Electricians open this cover to wire a valve actuator, and it then keeps floods out (IP67). Sizes start on the housing's joint face, midway between its four threads.
- Face: 83 mm wide, from z = −38 to 41, with a 4 mm land, which ends at z = 38 at the top, for a gasket that is 0.8 mm thick when pressed.
- Four M4 threads, 7 mm deep, at x = ±33, z = ±30.5.
- Inside, a terminal strip stands 7 mm out of the face, from z = −23 to 33 and 17 mm wide. Wires bend beside it.
- Room outside: 25 mm from the face.
- The housing is aluminium, painted outside, with a bare joint face. The cover must be earthed through it without a wire.
- Damp rooms, occasional knocks.
- 6,000 a year.

It must be stiff enough to press a gasket and must conduct, so a plastic lid is out. A380 die casting gives a thin box with its screw seats in one shot, and powder coating protects it.

The cover is 14.7 mm deep with a 2.5 mm front wall, which leaves 6 mm over the terminal strip. Its sides slope by 6 degrees and its outer edge is rounded to 5 mm, so it leaves the die easily and sheds knocks.

The corners are notched down to a 5.2 mm flange. The screw heads then lie below the front, and short M4 x 12 screws reach the housing. Inside, the wall follows each notch, so every hole stays outside the sealed room.

Paint would insulate the cover. Each screw therefore has a bare spot face, 8.5 mm across and 0.5 deep, where a toothed washer bites and earths the cover through the screw. The joint face is milled flat for the gasket.

CAD program (CadQuery, mm):

```python
"""Terminal cover, drawn where it sits on the actuator: the housing's joint face is at y = -59, and the cover stands out of it toward -y."""

import math
import cadquery as cq

CLEAR = {3: 3.4, 4: 4.5, 6: 6.6, 8: 9}
LEAD = 0.5  # lead-in chamfer
STOCK = 0.5  # on the machined faces of die castings
WALL = 2.5
GASKET_GAP = 0.8
SPOT_D, SPOT_DEPTH = 8.5, 0.5  # bare seats under the cover screws, which earth the covers through toothed washers
BLEND_R = 1.2  # on the edges of the covers' notches
HALF_W = 41.5
TERMINAL_FACE = -59
TERMINAL_SCREWS = [(x, z) for x in (-33, 33) for z in (-30.5, 30.5)]
TERMINAL_COVER_Y, TERMINAL_SEAT_Y, TERMINAL_END_Y = TERMINAL_FACE - GASKET_GAP, -65, -74.5
TERMINAL_HALF_H, TERMINAL_CORNER_R, TERMINAL_EDGE, TERMINAL_SLOPE, TERMINAL_NOTCH_R = 38, 6, 5, 6, 5.5


def at_y(y):
    """A workplane across y: its axes are x and z, and it faces -y."""
    return cq.Workplane("XZ", origin=(0, y, 0))


def corners(y, radius, depth):
    """The room round the corner screws, open toward both sides of each corner, drawn with draft from y toward the joint face."""
    middles = [(z + math.copysign(1.5 * radius, z), x + math.copysign(1.5 * radius, x)) for x, z in TERMINAL_SCREWS]
    outline = cq.Sketch().push(middles).rect(5 * radius, 5 * radius).reset().vertices().fillet(radius)
    return cq.Workplane("ZX", origin=(0, y, 0)).placeSketch(outline).extrude(depth, taper=3)


def terminal_outline(inset=0, radius=TERMINAL_CORNER_R):
    return cq.Sketch().rect(2 * (HALF_W - inset), 2 * (TERMINAL_HALF_H - inset)).vertices().fillet(radius)


def creases(part):
    """The edges at which a part's faces meet at an angle."""
    body = part.val()

    def is_crease(edge):
        middle = edge.positionAt(0.5)
        sides = [face.normalAt(middle) for face in edge.ancestors(body, "Face")]
        return math.degrees(sides[0].getAngle(sides[-1])) > 5

    return part.edges().filter(is_crease)


def terminal_cover_skin():
    face = TERMINAL_COVER_Y + STOCK
    skin = (
        at_y(face)
        .placeSketch(terminal_outline())
        .extrude(face - TERMINAL_END_Y, taper=TERMINAL_SLOPE)
        .faces("<Y")
        .edges()
        .fillet(TERMINAL_EDGE)
    )
    notches = (
        corners(TERMINAL_END_Y - 1, TERMINAL_NOTCH_R + 0.5, TERMINAL_SEAT_Y - TERMINAL_END_Y + 1)
        .faces(">Y")
        .edges()
        .fillet(1)
    )
    skin = skin.cut(notches)
    return creases(skin).filter(lambda edge: edge.Center().y < face - LEAD).fillet(BLEND_R)


def terminal_cover_room():
    face = TERMINAL_COVER_Y + STOCK
    room = (
        at_y(face)
        .placeSketch(terminal_outline(WALL + 0.5, 3.5))
        .extrude(face - TERMINAL_END_Y - WALL, taper=TERMINAL_SLOPE)
        .faces("<Y")
        .edges()
        .fillet(2.5)
    )
    return room.cut(corners(TERMINAL_END_Y, TERMINAL_NOTCH_R + WALL + 0.3, face + 1 - TERMINAL_END_Y))


screw_holes = (
    at_y(TERMINAL_COVER_Y + STOCK)
    .pushPoints(TERMINAL_SCREWS)
    .circle(CLEAR[4] / 2 + 0.15)
    .extrude(TERMINAL_COVER_Y + STOCK - TERMINAL_SEAT_Y, taper=1.5)
)
joint_stock = at_y(TERMINAL_COVER_Y).rect(3 * HALF_W, 3 * HALF_W).extrude(-2 * STOCK)
spots = at_y(TERMINAL_SEAT_Y).pushPoints(TERMINAL_SCREWS).circle(SPOT_D / 2).extrude(-SPOT_DEPTH)

result = (
    terminal_cover_skin()
    .cut(terminal_cover_room())
    .cut(screw_holes)
    .cut(joint_stock)
    .cut(spots)
)
```
